- This wall closes the upper side of a welder's column, while a slide inside moves a beam outside.
- Opening: 700 wide, 400 high. Datum: its middle, x to the rear, y up.
- The slide's carriage has its centre at y = -70 and travels from x = -95 to 205.
- Two carriage ribs pass through, each 144 long and 12 wide, 70 above and 70 below that centre.
- A cable sleeve, 19 across, travels with them, 63 behind and 118 above the centre.
- A fixed 12 mm switch passes at x = 298, y = -182.
- Nothing may rub; keep spatter out as far as that allows. No load.
- Yearly need: 60.

Everything that moves needs a slot, and every slot lets spatter in, so each gets only the room its motion asks for. The wall is 1.2 mm DC01, laser cut to 698 × 398. A sheet of the opening's own size has no gap, and it jams in any frame that welding has drawn in. This one leaves 1 on every side for the stitch welds to bridge.

The ribs sweep 300 + 144 = 444 mm. Their slots are 494 long and 16 wide, which leaves 25 at each end and 2 at each side for a welded frame's errors. They lie at y = 0 and y = -140.

The cable sleeve has its own slot, 24 wide and 349 long, with 2.5 at the sides and 15 at the ends. One large window for all three would be simpler, but would open the column to the arc.

The switch gets a 24 mm hole, so it can be set true to its target without touching the sheet.

CAD program (build123d, mm):

```python
"""Slotted wall."""

from typing import NamedTuple
from build123d import *

RIGHT = (1, 0, 0)
BACK = (0, 1, 0)
CUT = Mode.SUBTRACT
DEPTH = 800
COLUMN_W = 400
COLUMN_Z = 1650
TUBE = 50
MID_RAIL_Z = 1175
PANEL_T = 1.2
PANEL_GAP = 1  # on every side, for the stitch welds to bridge
HALF = TUBE / 2
SPAN_Y = DEPTH - 2 * TUBE
UPPER_H = COLUMN_Z - TUBE - MID_RAIL_Z - HALF
UPPER_MID = COLUMN_Z - TUBE - UPPER_H / 2
GAUGE = 70
CARRIAGE_L = 150
RIB_L = 144
NUT_HOUSING_L = 32
NUT_X = (CARRIAGE_L - NUT_HOUSING_L) / 2
DRIVE_L = 70
CAP_T = 5
BUFFER_T = 10
SLOT_PLAY = 25
SLOT_W = 15
HOME_LEAD = 25
HOME_D = 12
CROSS_Y = 485
CROSS_Z = 1330
PAD_T = 25
PAD_GAP = 7
ROOT_XS = (-73, 118)
ROOT_YS = (-125, 138)
HARNESS_WAY = (63, 118)
HARNESS_WAY_D = 19


class Slide(NamedTuple):
    origin: tuple
    along: tuple
    out: tuple
    travel: tuple
    base: tuple
    base_t: float
    end_x: float
    rail_x: float
    rail_l: float
    lead: float
    slot: tuple = ()
    home_x: float = 0

    @property
    def place(self):
        return frame(self.origin, self.along, self.out)

    @property
    def motor_x(self):
        return self.travel[0] + NUT_X - NUT_HOUSING_L / 2 - BUFFER_T - CAP_T - DRIVE_L


CROSS = Slide((COLUMN_W - TUBE - PAD_T - PAD_GAP, CROSS_Y, CROSS_Z), BACK, RIGHT, travel=(-180, 120), base=(-480, 310), base_t=40,
              end_x=215, rail_x=-260, rail_l=460, lead=5)  # Y axis, inside the column
CROSS_HOME = (CROSS_Y + CROSS.travel[1] + ROOT_XS[1] - HOME_LEAD, CROSS_Z + ROOT_YS[0] + 13)


def frame(origin, x, z):
    return Plane(origin=origin, x_dir=x, z_dir=z).location


# The ribs of the cross carriage and the beam's harness travel in its slots
travel, x, y = CROSS.travel[1] - CROSS.travel[0], CROSS_Y + sum(CROSS.travel) / 2 - DEPTH / 2, CROSS_Z - UPPER_MID
with BuildPart() as p:
    with BuildSketch():
        Rectangle(SPAN_Y - 2 * PANEL_GAP, UPPER_H - 2 * PANEL_GAP)
        with Locations((x, y - GAUGE), (x, y + GAUGE)):
            SlotOverall(travel + RIB_L + 2 * SLOT_PLAY, SLOT_W + 1, mode=CUT)
        with Locations((x + HARNESS_WAY[0], y + HARNESS_WAY[1])):
            SlotCenterToCenter(travel + SLOT_PLAY, HARNESS_WAY_D + 5, mode=CUT)
        with Locations((CROSS_HOME[0] - DEPTH / 2, CROSS_HOME[1] - UPPER_MID)):
            Circle(HOME_D, mode=CUT)
    extrude(amount=PANEL_T)

result = p.part
```
